We need the upper housing of a robotic mower: roof over the electronics, skirt round the blades. Datum: ground under the rear axle; x forward, y left, z up, mm.

- Chassis: 3 mm seal at z 124, looping x −72 to 284, y ±100. Screws come up at x/y 42/±109.5, 125/±109.5, 204/±109.5, 267/±83.5, 293.5/0, −49/±106.5, −81.5/±35. Round the two at x 125, collars of 9.4 mm bore rise to z 134 and take the housing's bosses. Behind x 225, a fence 2 mm inside the seal's line rises to z 132.
- Wheels: radius 90, axis x 0, z 90, inner faces y ±141.
- Height dial: x 129, 20 mm stem resting at z 186, O-ring 20 × 2.
- Stop button: x 48.5, lands at z 180 with 50 N; its sensor board hangs below.
- Charging port: hangs at z 71 from x/y 301/±63 and takes 100 N backward at z 32.
- Two outer skins, a cover and a dark top panel, screwed on from below by 14 screws, eight of them over the sealed room.
- Keypad: its board hangs at z 170.75 from x/y −42/±43. Four keys and six light pipes lie under a film glued on at z 180.5.
- Rain sensor: two electrodes, glued in at x/y 10/15 and 10/8, with their heads on z 191.
- Blades: 180 mm circle about x 129, z 25 to 50. The chassis has its own guard round them down to z 22, open ahead.

Years of sun and rain, IPX4. 20,000 a year.

Roof and skirt are one moulding, so no joint lies above the electronics. ASA keeps its colour and toughness in the sun. The wall is 4 mm, but only 2 in the sides of the towers for keypad and rain sensor, and down to 2.1 behind the wheels.

Inside, a rib 2.8 mm wide follows the seal's loop and presses on the cord at z 124. The chassis screws bite into 9 mm bosses with 2.8 mm pilot holes. The long bosses are cored from above, so that they don't sink.

The eight skin screws over the sealed room pass the roof through seats 1.15 deep, which squeeze a 1.5 mm O-ring by 23 percent. The dial gets a raised tube with its bearing face at z 186, so water on the roof stays below the O-ring.

Wheel arches of radius 106 leave 16 mm for wet grass. Ribs before and behind the port's screws carry its knock into the nose. Between the wheels and the charging port, the skirt hangs 34 to 38 mm above the ground, with four teeth at the nose reaching 29. At the lowest cut the blades run 9 to 13 mm below that hem and 4 below the teeth, and the chassis's guard is open ahead. There only distance keeps a foot off them: √(77² + 167²) − 90 = 94 mm from the hem at x/y 206/167 to the blades' circle, and 130 from 322/106. Whether that is enough is still open: try it with the foot probe for robotic mowers, all along the front and with the blades at z 25, before the mould is cut.

CAD program (CadQuery, mm):

```python
"""Housing."""

import math
import cadquery as cq

AXLE_Z = 90
DIAL_X = 129  # dial, height unit and blade disc share this axis
DECK_Z = 191  # level top of the dark panel
DRAFT = 1.0
LEAST_DRAFT = 0.6
HEM = [(350, 0, 40), (343, 54, 39), (322, 106, 36), (281, 143, 34), (238, 160, 34), (206, 167, 34), (185, 169, 34), (165, 171, 34), (144, 172, 34),
       (123, 173, 35), (104, 173, 35), (84, 173, 38), (58, 166, 70), (21, 150, 106), (-25, 136, 111), (-66, 113, 107), (-96, 64, 104), (-103, 0, 104)]
CREASE = [(344, 0, 78), (338, 52, 78), (317, 102, 78), (278, 138, 79), (236, 155, 80), (205, 162, 82), (185, 164, 83), (165, 166, 84), (144, 168, 85),
          (123, 169, 86), (104, 170, 86), (84, 170, 88), (58, 163, 102), (21, 148, 119), (-23, 134, 125), (-64, 111, 125), (-90, 62, 124), (-95, 0, 124)]
SHOULDER = [(342, 0, 81), (336, 51, 81), (315, 101, 81), (277, 136, 82), (235, 153, 83), (204, 159, 86), (185, 153, 99), (165, 149, 111), (144, 149, 113),
            (123, 149, 114), (104, 149, 115), (84, 148, 118), (58, 146, 123), (21, 144, 127), (-21, 131, 130), (-61, 108, 131), (-87, 60, 130), (-92, 0, 130)]
BAND_FOOT = [(333, 0, 86), (328, 48, 86), (308, 95, 88), (272, 126, 90), (233, 139, 91), (204, 144, 95), (185, 145, 105), (165, 145, 113), (144, 145, 114),
             (123, 145, 115), (104, 145, 116), (84, 144, 120), (58, 142, 125), (21, 140, 130), (-18, 128, 134), (-57, 105, 136), (-82, 58, 136), (-87, 0, 136)]
BAND_TOP = [(330, 0, 101), (325, 47, 102), (305, 92, 104), (270, 122, 107), (232, 135, 110), (204, 139, 113), (185, 141, 115), (165, 142, 117), (143, 143, 119),
            (121, 143, 127), (102, 142, 145), (82, 141, 164), (57, 139, 178), (22, 136, 181), (-15, 124, 174), (-48, 99, 165), (-70, 54, 159), (-76, 0, 157)]
COVER_RIM = [(327, 0, 106), (322, 46, 107), (302, 90, 109), (268, 119, 112), (231, 131, 115), (204, 135, 117), (185, 137, 119), (165, 138, 121), (143, 139, 123),
             (122, 139, 131), (104, 139, 150), (84, 138, 169), (58, 136, 183), (22, 133, 186), (-14, 121, 179), (-45, 96, 170), (-66, 52, 164), (-72, 0, 162)]
COVER_CREST = [(287, 0, 142), (283, 36, 142), (268, 68, 143), (244, 86, 146), (218, 92, 151), (198, 94, 155), (180, 95, 159), (162, 96, 163), (143, 97, 168),
               (123, 97, 175), (103, 98, 183), (81, 98, 191), (57, 97, 197), (30, 93, 199), (6, 84, 197), (-13, 65, 192), (-23, 35, 188), (-26, 0, 187)]
PANEL_EDGE = [(258, 0, 147), (254, 31, 147.5), (241, 58, 149.5), (223, 73, 153), (204, 79, 156), (188, 81, 159), (173, 83, 162), (158, 84, 165), (141, 85, 169),
              (122, 86, 174), (103, 86, 179), (81, 86, 185), (58, 85, 189), (34, 82, 191), (13, 75, 190), (-4, 58, 188), (-14, 31, 186), (-17, 0, 185)]
COVER_CROWN = [4.5, 4, 3.5, 3.5, 4, 4.5, 5, 5, 4.5, 4, 3, 2, 2, 2, 2, 2, 2, 2]  # how far the cover bulges between lip and crest
DECK_R = 54
DECK_ANGLES = [0, 17, 33, 47, 59, 70, 80, 90]  # the deck's round front, about the dial
DECK_TAIL = [(119, 54), (107, 54), (93, 54), (76, 53), (57, 53), (37, 51), (18, 48), (2, 41), (-6, 23), (-8, 0)]
MOUND_Z = [178, 178, 177, 177, 177, 177, 177, 178, 179, 181, 183, 186, 188, 189, 189, 188, 188, 187]  # foot of the mound under the deck
MOUND_SPREAD = [10, 10, 10, 10, 10, 10, 10, 10, 10, 9, 8, 7, 7, 7, 7, 6, 4, 4]
HOUSING_WALL = 4
COVER_WALL = 3
COVER_LIP = 5
SEAM = 0.4  # gap between the skins
ROOF_GAP = 5  # from the cover's face down to the roof under it
ROOF_Z = 180
ARCH_R, ARCH_STEP_R, ARCH_Y = 106, 92, 131.5  # wheel arch in the housing
NOSE_HALF, NOSE_TOP, NOSE_R = 72, 68, 13  # opening for the charging base
SKIRT_TEETH = [(323, 86), (312, 104)]
TOOTH_Z, TOOTH_ROOT = 29, 46
KEY_CENTRE, KEY_R = 150, 197  # the keypad lies on an arc about this x
KEY_Z = 180.5
KEY_Y, KEY_D = [-24, -11, 11, 24], 11.5
KEY_DOME = (9.5, 0.4)
LAMP_Y, LAMP_PITCH, LAMP_D = 33, 5, 2.5
PIPE_HEAD = (3.3, 0.5)
STOP_X = 48.5
RAIN_X, RAIN_LENGTH, RAIN_WIDTH = 8.5, 23, 52
ELECTRODES = [(10, 15), (10, 8)]
TUB_REAR, TUB_FRONT, TUB_HALF, TUB_REAR_R, TUB_FRONT_R = -72, 284, 100, 40, 80  # centre line of the seal
SEAL_Z = 124
PILOT_35 = 2.8
PILOT_29, CLEAR_29 = 2.3, 3.4


def both(points):
    """Places on the left, and their twins on the right."""
    return [(p[0], side * p[1], *p[2:]) for p in points for side in ((1, -1) if p[1] else (1,))]


LID_SCREWS = both([(42, 109.5), (125, 109.5), (204, 109.5), (267, 83.5), (293.5, 0)])
PILOT_SCREWS = LID_SCREWS[2:4]  # abreast of the dial; their bosses locate the lid
NOSE_X = 250  # ahead of this the roof lies close over the seal
TAIL_SCREWS = both([(-49, 106.5), (-81.5, 35)])
COVER_SCREWS = both([(301, 32, 121), (238, 113, 121), (84, 117, 168), (-28, 74, 171)])  # z: foot of the boss
PANEL_SCREWS = both([(225, 35, 147), (98, 72, 168), (22, 62, 173)])
SEALED_SCREWS = COVER_SCREWS[-2:] + PANEL_SCREWS  # these pass the roof of the sealed room
BOSS_D, WELL_FLOOR = 7.6, 3.2
RING_SEAT = 1.15
PORT_SCREWS, PORT_HEEL = both([(301, 63)]), 282
KEYPAD_SCREWS = both([(-42, 43)])
BOARD = 1.6
HALL_HOLES = both([(0, 15)])
STOP_HALL_Z = 174
SWITCH_HEIGHT = 10
SWITCH_GAP = 0.15
KEYPAD_Z = KEY_Z + KEY_DOME[1] - SWITCH_GAP - SWITCH_HEIGHT - BOARD
DIAL_KEY = (36, 10, 3)
DIAL_KEY_Z, STEM_R, DIAL_BEARING_Z = 167.8, 10, 186
PORT_Z = NOSE_TOP


def slope(height, draft=DRAFT):
    return abs(height) * math.tan(math.radians(draft))


def posts(places, d, z0, z1, draft=DRAFT):
    """Round posts or holes, d across at z0, that widen by the draft toward z1."""
    radii = [d / 2, d / 2 + slope(z1 - z0, draft)][:: 1 if z1 > z0 else -1]
    height, solids = abs(z1 - z0), []
    for p in places:
        foot = cq.Vector(p[0], p[1], min(z0, z1))
        solids.append(cq.Solid.makeCone(*radii, height, foot) if draft else cq.Solid.makeCylinder(d / 2, height, foot))
    return cq.Workplane().newObject(solids)


def drafted(outline, grow, z0, z1, draft=DRAFT):
    """An outline, grown by some size at z0, widening by the draft toward z1 (narrowing, if the draft is negative)."""
    start = outline(grow).moved(cq.Location((0, 0, z0)))
    end = outline(grow + slope(z1 - z0, draft)).moved(cq.Location((0, 0, z1)))
    return cq.Workplane().placeSketch(start, end).loft(ruled=True)


def ribs(places, length, width, z0, z1, draft=LEAST_DRAFT):
    """Rectangular blocks, length by width at z0, that widen by the draft toward z1."""
    wider = 2 * slope(z1 - z0, draft)
    return cq.Workplane().newObject([
        cq.Workplane("XY", origin=(p[0], p[1], z0))
        .rect(length, width)
        .workplane(offset=z1 - z0)
        .rect(length + wider, width + wider)
        .loft(ruled=True)
        .val()
        for p in places
    ])


def rain_outline(grow):
    return cq.Sketch().push([(RAIN_X, 0)]).slot(RAIN_WIDTH - RAIN_LENGTH, RAIN_LENGTH + 2 * grow, angle=90)


def tub_outline(grow):
    return (
        cq.Sketch()
        .push([((TUB_REAR + TUB_FRONT) / 2, 0)])
        .rect(TUB_FRONT - TUB_REAR + 2 * grow, 2 * (TUB_HALF + grow))
        .reset()
        .vertices("<X")
        .fillet(TUB_REAR_R + grow)
        .reset()
        .vertices(">X")
        .fillet(TUB_FRONT_R + grow)
        .reset()
    )


def key_outline(grow):
    """A band along the keypad's arc."""
    return (
        cq.Sketch()
        .push([(KEY_CENTRE, 0)])
        .circle(KEY_R + 13.3 + grow)
        .circle(KEY_R - 15 - grow, mode="s")
        .push([(KEY_CENTRE - KEY_R, 0)])
        .rect(100, 2 * (52 + grow), mode="i")
        .reset()
        .vertices()
        .fillet(7 + grow)
        .reset()
    )


def on_keypad(y, back=0.0):
    return (KEY_CENTRE - math.sqrt((KEY_R + back) ** 2 - y * y), y)


KEYS = [on_keypad(y) for y in KEY_Y]
LAMPS = both([on_keypad(LAMP_Y, k * LAMP_PITCH) for k in (-1, 0, 1)])
STOP_POSTS = [(STOP_X + x, y) for x, y in HALL_HOLES]


def line(points):
    return [cq.Vector(*p) for p in points]


def mirrored(v):
    return cq.Vector(v.x, -v.y, v.z)


def runs(ring):
    """The direction of a line at each station."""
    padded = [mirrored(ring[1]), *ring, mirrored(ring[-2])]
    return [((b - m).normalized() + (m - a).normalized()).normalized() for a, m, b in zip(padded, padded[1:], padded[2:])]


def shifted(ring, out=0.0, up=0.0):
    """A line moved outward in plan and upward; each is one size, or a size a station."""
    outs, ups = (v if isinstance(v, list) else [v] * len(ring) for v in (out, up))
    return [p + cq.Vector(t.y, -t.x, 0).normalized() * o + cq.Vector(0, 0, u) for p, t, o, u in zip(ring, runs(ring), outs, ups)]


def levelled(ring, z):
    return [cq.Vector(p.x, p.y, z) for p in ring]


def between(a, b, share):
    return [p + (q - p) * share for p, q in zip(a, b)]


def normals(a, b, at):
    return [t.cross(q - p).normalized() for p, q, t in zip(a, b, runs(at))]


def crowned(a, b, crown):
    """The line midway between two others, raised off their chord."""
    middle = between(a, b, 0.5)
    return [p + n * c for p, n, c in zip(middle, normals(a, b, middle), crown)]


def inset(rings, wall):
    """The lines of the surface that lies one wall under the surface through these, which run from the rim inward."""
    result = []
    for k, ring in enumerate(rings):
        sides = [normals(rings[i], rings[i + 1], ring) for i in (max(k - 1, 0), min(k, len(rings) - 2))]
        result.append([p - (m + n) * (wall / (1 + m.dot(n))) for p, m, n in zip(ring, *sides)])
    return result


def closed(ring):
    """A line and its mirror image, the two edges of one smooth loop."""
    ends = [cq.Vector(0, ring[1].y, 0), cq.Vector(0, -ring[-2].y, 0)]
    halves = [(ring, ends), ([mirrored(p) for p in ring[::-1]], ends[::-1])]
    return [cq.Edge.makeSpline(points, tangents=ways, parameters=list(range(len(ring))), scale=False) for points, ways in halves]


def skin(*rings):
    """A solid ruled from line to line, with a crease at each. The first and the last are level."""
    loops = [closed(ring) for ring in rings]
    faces = [cq.Face.makeRuledSurface(e, f) for a, b in zip(loops, loops[1:]) for e, f in zip(a, b)]
    faces += [cq.Face.makeFromWires(cq.Wire.assembleEdges(loop)) for loop in (loops[0], loops[-1])]
    return cq.Solid.makeSolid(cq.Shell.makeShell(faces)).fix()


RIM, CREST, EDGE = line(COVER_RIM), line(COVER_CREST), line(PANEL_EDGE)
LIP = inset([shifted(RIM, -1), shifted(RIM, -9)], -COVER_LIP)[0]
CROWN = crowned(LIP, CREST, COVER_CROWN)
DECK = line([(DIAL_X + DECK_R * math.cos(math.radians(a)), DECK_R * math.sin(math.radians(a)), DECK_Z) for a in DECK_ANGLES] + [(x, y, DECK_Z) for x, y in DECK_TAIL])
MOUND = shifted(levelled(DECK, 0), MOUND_SPREAD, MOUND_Z)
ROOF = [inset([LIP, CROWN, CREST], ROOF_GAP)[1], shifted(CREST, -2, -ROOF_GAP - 3), shifted(EDGE, -4, -ROOF_GAP - 4),
        [cq.Vector(p.x, p.y, min(p.z - 8, ROOF_Z - 1)) for p in MOUND], levelled(shifted(DECK, -2), ROOF_Z)]
SEAT, SEAT_IN = inset([RIM, shifted(RIM, -COVER_WALL - 1)], SEAM)
APRON = [line(r) for r in (HEM, CREASE, SHOULDER, BAND_FOOT, BAND_TOP)]


def housing_lines(depth):
    """The housing's lines at a depth under its face."""
    rings = inset([*APRON, SEAT_IN, *ROOF], depth)
    return [shifted(APRON[0], -depth), *rings[1:-1], levelled(rings[-1], ROOF_Z - depth)]


def standing(rim):
    return levelled(shifted(rim, -1), 0), rim


def wall_between(outside, room):
    faces = [f for body in (outside, room) for f in body.faces().vals() if min(v.Z for v in f.Vertices()) > 15]
    return cq.Workplane(obj=cq.Solid.makeSolid(cq.Shell.makeShell(faces)).fix())


HOUSING_INSIDE = housing_lines(HOUSING_WALL)


def arch_plane(side):
    """Back of a wheel arch; it leans out by the draft."""
    return cq.Plane((0, side * ARCH_Y, AXLE_Z), (1, 0, 0), (0, side, -slope(1, LEAST_DRAFT)))


def housing_towers(wall):
    """The towers that carry the keypad and the rain sensor through cover and panel; with a wall, the room inside them."""
    keypad = drafted(key_outline, -wall, KEY_Z - 1.25 * wall, 150)
    return keypad.union(drafted(rain_outline, -wall, DECK_Z - 1.25 * wall, 165))


def housing_outside(*lead):
    tops = (
        housing_towers(0)
        .union(posts([(DIAL_X, 0)], 28, DIAL_BEARING_Z, ROOF_Z - 1))
        .union(posts(STOP_POSTS, 6, STOP_HALL_Z + 10.5, ROOF_Z - 1))
        .union(posts([s for s in LID_SCREWS if s[0] > NOSE_X], 7, SEAL_Z + 9.5, SEAL_Z + 3))  # the low nose gives its screws too little grip without these
    )

    # wells for the bosses of cover and panel, and cores of the long bosses
    wells = cq.Workplane()
    for x, y, z in COVER_SCREWS + PANEL_SCREWS:
        wells = wells.union(posts([(x, y)], BOSS_D + 1.9, z, z + 25, 2))
    for x, y, z in SEALED_SCREWS:
        wells = wells.union(posts([(x, y)], 6.5, z - RING_SEAT, z + 1, 0))  # O-ring 3 x 1.5
    wells = (
        wells.union(posts([s for s in LID_SCREWS if s[0] < NOSE_X], 5, SEAL_Z + 11, 205, LEAST_DRAFT))
        .union(posts(PORT_SCREWS, 4.5, PORT_Z + 16, 130, LEAST_DRAFT))
        .union(posts(LAMPS, PIPE_HEAD[0] + 0.2, KEY_Z - PIPE_HEAD[1], KEY_Z + 1, 0))
        .union(posts([(DIAL_X, 0)], 23.3, DIAL_BEARING_Z - 2.8, DIAL_BEARING_Z + 1, 0))  # O-ring 20 x 2
    )
    return cq.Workplane(obj=skin(*lead, *APRON, SEAT, SEAT_IN, *ROOF)).union(tops).cut(wells)


def housing_room(*lead):
    """The inside, with the seal's wall, the arches' backs and all bosses."""
    walls = (
        drafted(tub_outline, 1.4, SEAL_Z, 205, LEAST_DRAFT)
        .cut(drafted(tub_outline, -1.4, SEAL_Z, 205, -LEAST_DRAFT))
        .union(posts(LID_SCREWS + TAIL_SCREWS, 9, SEAL_Z, 205, LEAST_DRAFT))
        .union(ribs([(x, math.copysign(TUB_HALF + 3.5, y)) for x, y in LID_SCREWS if abs(y) > TUB_HALF and (x, y) not in PILOT_SCREWS], 1.8, 6, SEAL_Z + 2, 205))
        .union(posts(PORT_SCREWS, 8.5, PORT_Z + 3, 135, LEAST_DRAFT))
        .union(ribs([(PORT_HEEL + 27, y) for _, y in PORT_SCREWS], 54, 2.2, PORT_Z + 3, 135))  # ribs before and behind its screws take a knock on the port
    )
    for x, y, z in COVER_SCREWS + PANEL_SCREWS:
        walls = walls.union(posts([(x, y)], BOSS_D + 6.9, z - WELL_FLOOR, z + 25, 2))
    for side in (1, -1):
        back = [(side * (ARCH_Y + y), z) for y, z in ((-2.8, SEAL_Z - 3), (0.5, SEAL_Z - 3), (1.4, 200), (-3.6, 200))]
        walls = walls.union(cq.Workplane("YZ", origin=(-60, 0, 0)).polyline(back).close().extrude(175))
    walls = (
        walls.union(ribs(both([(x + 3, y) for x, y in SKIRT_TEETH]), 19, 3, TOOTH_ROOT - 1, 100))  # ribs behind the skirt's teeth
        .union(posts(KEYPAD_SCREWS, 6, KEYPAD_Z + BOARD, KEY_Z))
        .union(posts(ELECTRODES, 4.6, DECK_Z - 7, DECK_Z))
        .union(posts([(DIAL_X, 0)], 27, DIAL_KEY_Z + DIAL_KEY[2] + 0.6, ROOF_Z))
        .union(posts(STOP_POSTS, 6.5, STOP_HALL_Z, ROOF_Z))
    )
    return cq.Workplane(obj=skin(*lead, *HOUSING_INSIDE[1:])).union(housing_towers(2)).cut(walls)


def housing_teeth():
    return ribs(both(SKIRT_TEETH), 12, 2.4, TOOTH_Z, TOOTH_ROOT)


def housing_openings():
    """The wheel arches, the arch in the nose, and the holes."""
    openings = (
        cq.Workplane("YZ", origin=(325, 0, 0))
        .polyline([(-NOSE_HALF - 4, 20), (NOSE_HALF + 4, 20), (NOSE_HALF - 2, NOSE_TOP), (-NOSE_HALF + 2, NOSE_TOP)])
        .close()
        .extrude(40)
        .edges("|X and >Z")
        .fillet(NOSE_R)
    )
    for side in (1, -1):
        arch = (
            cq.Workplane(arch_plane(side))
            .moveTo(-ARCH_R, 0)
            .threePointArc((0, -side * ARCH_R), (ARCH_R, 0))
            .lineTo(ARCH_R + 3, side * 70)
            .lineTo(-ARCH_R - 3, side * 70)
            .close()
            .extrude(70)
        )
        step = cq.Workplane(arch_plane(side)).circle(ARCH_STEP_R).extrude(-1)
        openings = openings.union(arch).union(step)
    openings = (
        openings.union(posts(LID_SCREWS, PILOT_35, SEAL_Z - 1, SEAL_Z + 20, 0))
        .union(posts(TAIL_SCREWS, PILOT_35, SEAL_Z - 1, SEAL_Z + 13, 0))
        .union(posts(PORT_SCREWS, PILOT_35, PORT_Z, PORT_Z + 18, 0))
    )
    for x, y, z in COVER_SCREWS + PANEL_SCREWS:
        openings = openings.union(posts([(x, y)], CLEAR_29, z - 5, z + 1, 0))
    return (
        openings.union(posts(KEYPAD_SCREWS, PILOT_29, KEYPAD_Z, KEY_Z - 1.5, 0))
        .union(posts(STOP_POSTS, PILOT_29, STOP_HALL_Z - 1, STOP_HALL_Z + 8.8, 0))
        .union(posts(KEYS, KEY_D, KEY_Z - 4, KEY_Z + 1, 0))
        .union(posts(LAMPS, LAMP_D, KEY_Z - 4, KEY_Z + 1, 0))
        .union(posts(ELECTRODES, 2.2, DECK_Z - 8, DECK_Z + 1, 0))
        .union(posts([(DIAL_X, 0)], 2 * STEM_R + 0.3, DIAL_BEARING_Z - 2, DIAL_KEY_Z, LEAST_DRAFT))
    )


lead = standing(HOUSING_INSIDE[0])
result = (
    wall_between(housing_outside(*lead), housing_room(*lead))
    .union(housing_teeth())
    .cut(housing_openings())
)
```
